Six small screws hold a robot's cast aluminium forearm to its wrist joint. Their heads would sink into the casting, so their force must be spread. The same place has to hold a cable clip.

- The wires leave through a 13 mm bore on the joint's axis, which is the datum. Angles run anticlockwise from the direction of the elbow, seen from the joint; through the opening they look clockwise.
- The M3 cap screws lie on a 19 mm circle, the first at 30°. Each pulls with 2.8 kN; their heads are 5.5 mm wide.
- The casting should bear less than 100 MPa.
- The clip's M3 screw goes into the casting at radius 15.5, at −26°, and the clip needs a flat, firm seat.
- The part must enter through a round opening 40 mm in diameter, in line with the axis.
- It lies in a milled seat in the casting, 39 mm in diameter and 1.5 mm deep.
- The screws leave 2 mm for it under their heads.
- One per arm, 500 a year.

A bare M3 head presses on about 15 mm², so 2.8 kN would make some 190 MPa, too much for cast aluminium. Single washers would help, but six loose ones are awkward to place down a 40 mm opening. One common ring goes in at once.

It is C45 steel, 2 mm thick, laser-cut and tumbled to take off the burrs near the wires. If the force spreads at 45° through those 2 mm, each head presses on a circle of about 9.5 mm, and the casting stays under 100 MPa.

The screws alone could do with a smaller ring. The clip sets the size: its 3.4 mm hole at radius 15.5 needs metal round it, so the ring is 38.5 mm outside, which still passes the opening and fits the 39 mm seat. The hole for the wires is 13.2 mm, so with the ring centred its edge lies 0.1 mm behind that of the casting's bore. The screws' play lets the ring shift by 0.2 mm, so on one side the edge can stand out by 0.1 mm, and it must be free of burrs all round.

The part in build123d (millimetres):

```python
"""Hub washer 17. Spreads the hub screws' force over the casting, which then bears under 100 MPa.
z = 0 is the face under the screw heads, and z = 2 lies on the casting. Turned over, the clip's hole misses its thread."""

import math
from types import SimpleNamespace as Sizes
from build123d import *

CLEAR = {2: 2.4, 2.5: 2.7, 3: 3.4, 4: 4.5, 5: 5.5, 6: 6.6, 8: 9}
SHIM = 0.2  # as drawn; a bearing's shim is chosen by the bearing's measured width


def joint(**sizes):
    """A joint module. Its stations lie along z, inward from the output face."""
    j = Sizes(**sizes)
    j.ring0, j.roller0 = 1, 6
    j.roller1 = j.roller0 + j.roller[2]
    j.tube0, j.cup0 = j.roller1 - 10, j.roller1 + j.disc
    j.spline0 = j.cup0 + j.cup
    j.shaft0, j.spline1 = j.spline0 - 3.4, j.spline0 + j.spline
    j.seal0, j.case0 = j.spline1 + SPLINE_STEP + 0.1, j.spline1 + 4
    j.spring0 = j.seal0 + j.shaft_seal[2] + LEDGE
    j.front0 = j.spring0 + j.spring.fitted
    j.front1 = j.front0 + j.ball[2]
    j.rotor0, j.stack0 = j.front1 + 0.7, j.front1 + 1.2
    j.stack1 = j.stack0 + j.stack
    j.rotor1, j.back, j.floor = j.stack1 + 0.5, j.stack1 + 2, j.stack1 + j.winding + 0.8
    j.rear0 = j.back + LEDGE + SHIM
    j.rear1 = j.rear0 + j.ball[2]
    j.case1 = j.rear1 + BRAKE_SPIGOT
    j.brake_length = BRAKE_COIL + BRAKE_STAGE * j.discs
    j.brake1 = j.case1 + j.brake_length
    j.spigot0, j.steady0, j.motor_ring = j.brake1 - BRAKE_COIL - 0.6, j.brake1 - 1.5, j.brake1 + 0.3
    j.shaft1, j.steady1, j.output_ring = j.steady0 - j.tube_seal[2] - 0.3, j.steady0 + j.steady[2], j.motor_ring + RING_WIDTH + RING_GAP
    j.deck = j.brake1 + BRACKET
    j.board0 = j.deck + STANDOFF
    j.mouth = j.gear + 0.5  # the housing's bore
    j.tail = j.ball[0] - 1  # both ends of the motor shaft
    return j


BRAKE_COIL, BRAKE_STAGE, BRAKE_SPIGOT = 8, 5, 1.5  # a stage is a disc and its plate
BRACKET = 3
STANDOFF = 7
RING_WIDTH, RING_GAP = 3, 2.2  # encoder rings
SPLINE_STEP = 1.5
LEDGE = 0.8
WASHER = 2  # hub washers
WRIST_TAIL = dict(family="wrist", ball=(15, 24, 5), ball_name="6802", ball_split=17.9, steady=(10, 15, 4), steady_name="6700", tube=(10, 8.4), shaft_bore=11, flats=13.3, spigot=13,
                  shaft_seal=(15, 21, 3), tube_seal=(10, 14, 3), spring=Sizes(outside=23.6, bore=19.6, strip=0.3, waves=3, free=2.8, fitted=1.5, newtons=35),
                  brake=42, brake_circle=36, small=2.5, encoder=(17, 20), board=58, board_flat=22, post_circle=51, grommet=(3, 9, 11), circlip=(13.4, 1.1, 1, 2.1, 3.5, 1.7))
SMALL = joint(name="17", drive="wrist", nose=60, size=17, ratio=100, gear=60, teeth=43.2, spline=6.5, spline_pilot=47, spline_bolts=(54, 3, 20), cup=21.4, boss=(27.2, 11, 3.6), cup_bolts=(18, 4, 16), cup_washer=3, disc=3.5,
              roller=(25, 41, 8), shoulder=(36, 2.5), seal=(30, 37, 4), clamp_bolts=(50, 3, 10), flange=(70.6, 30, 34), flange_bolts=(66, 2.5, 10), band=(73.6, 27),
              pilot=13, hub_bolts=(19, 3, 14), hub_count=6, dowel=2, web=7, washer=38.5, stator=43, air=28, rotor_bore=19, stack=14, winding=3.5, rim=2, groove=6.5,
              case=(47.6, 4), discs=1, notch=6.4, tab=None, **WRIST_TAIL)


def polar(radius, angle, z=0.0):
    return Vector(radius * math.cos(math.radians(angle)), radius * math.sin(math.radians(angle)), z)


def circle(diameter, count, z, start=0.0):
    return [polar(diameter / 2, start + k * 360 / count, z) for k in range(count)]


def hub_screws(j, z):
    return circle(j.hub_bolts[0], j.hub_count, z, 180 / j.hub_count)


def washer_outline(outside, bore, *patterns):
    with BuildSketch(mode=Mode.PRIVATE) as outline:
        Circle(outside / 2)
        Circle(bore / 2, mode=Mode.SUBTRACT)
        for d, places in patterns:
            with Locations(*places):
                Circle(d / 2, mode=Mode.SUBTRACT)
    return outline.sketch


def hub_washer_outline(j):
    clip = [(CLEAR[3], [polar(*TIP_MOUNT[:2])])] if j is SMALL else []
    return washer_outline(j.washer, j.pilot + 0.2, (CLEAR[j.hub_bolts[1]], hub_screws(j, 0)), *clip)


TIP_MOUNT = (15.5, -26, 104)
j = SMALL

with BuildPart() as washer:
    extrude(hub_washer_outline(j), WASHER)

result = washer.part
```
